The user pours oil into a vacuum pump through a hole in the top of its case. This part closes the hole.

- Hole: M16×1.5, through a flat aluminium roof 6.6 mm thick.
- Seal: an O-ring of 17 mm inside diameter and 2 mm cord lies on the roof round the hole.
- It is turned by hand, with oily fingers and no tool, at each oil change.
- Inside are mineral oil and its vapour at up to 80 °C and about atmospheric pressure.
- The pump vibrates in use, and the seal must not depend on how hard the user turns.
- It should stand out against a grey case.
- We need 3,000 a year.

The plug sees no pressure and little load, so I first chose white PP. But PP resists mineral oil only when cool: at 80 °C it takes up oil, swells and softens, which would make the thread bind and the rim give. The plug must be moulded in white POM instead, which withstands oil that hot; its shape stays as drawn, and the mould is cut for POM's shrinkage.

To make the seal independent of the hand, the 25 mm flange has a rim that bottoms on the roof. Inside the rim a recess 1.5 mm deep holds the 2 mm O-ring, squeezed by 25% every time. The rim also keeps the ring from spreading.

The thread reaches 8 mm down, right through the roof. The head is 20 mm across and rises 14 mm above the roof, with eight scallops for wet fingers. It tapers by 2° so that it leaves the mould.

A solid plug would sink and cool slowly, so a core of about 11 mm runs up from below. It leaves about 1.5 mm under the thread, 3.5 mm behind the scallops and 3 mm at the top. The core's end is rounded by 1 mm.

CAD program (FreeCAD, mm):

```python
"""Fill plug."""

import math

import FreeCAD as App
import Part
from FreeCAD import Vector

FILL_THREAD = 16
FILL_NECK = 8
FILL_FLANGE = 25
FILL_HEAD = 20
FILL_H = 14
FILL_GLAND = 1.5


def spin(points):
    pts = [Vector(u, 0, z) for u, z in points]
    half = Part.Face(Part.makePolygon(pts + pts[:1]))
    return half.revolve(Vector(0, 0, 0), Vector(0, 0, 1), 360)


head_h = FILL_H - FILL_GLAND
draft = head_h * math.tan(math.radians(2))
head = Part.makeCone(FILL_HEAD / 2, FILL_HEAD / 2 - draft, head_h, Vector(0, 0, FILL_GLAND))
scallops = []
for i in range(8):
    a = math.radians(45 * i)
    r = FILL_HEAD / 2 + 1.5
    at = Vector(r * math.cos(a), r * math.sin(a), FILL_GLAND)
    scallops.append(Part.makeCone(2.5, 2.5 + draft, head_h, at))
head = head.cut(scallops)

flange = spin([(0, FILL_GLAND), (FILL_FLANGE / 2 - 1.5, FILL_GLAND), (FILL_FLANGE / 2 - 1.4, 0), (FILL_FLANGE / 2, 0), (FILL_FLANGE / 2 - 0.1, 4), (0, 4)])
neck = Part.makeCylinder(FILL_THREAD / 2, FILL_NECK + FILL_GLAND, Vector(0, 0, -FILL_NECK))
plug = head.fuse([flange, neck]).removeSplitter()

bore = Part.makeCone(5.6, 5.4, FILL_H - 3 + FILL_NECK, Vector(0, 0, -FILL_NECK))
plug = plug.cut(bore).removeSplitter().Solids[0]

bore_end = [e for e in plug.Edges
            if isinstance(e.Curve, Part.Circle) and abs(e.CenterOfMass.z - (FILL_H - 3)) < 0.1]
result = plug.makeFillet(1, bore_end)
Part.show(result)
```
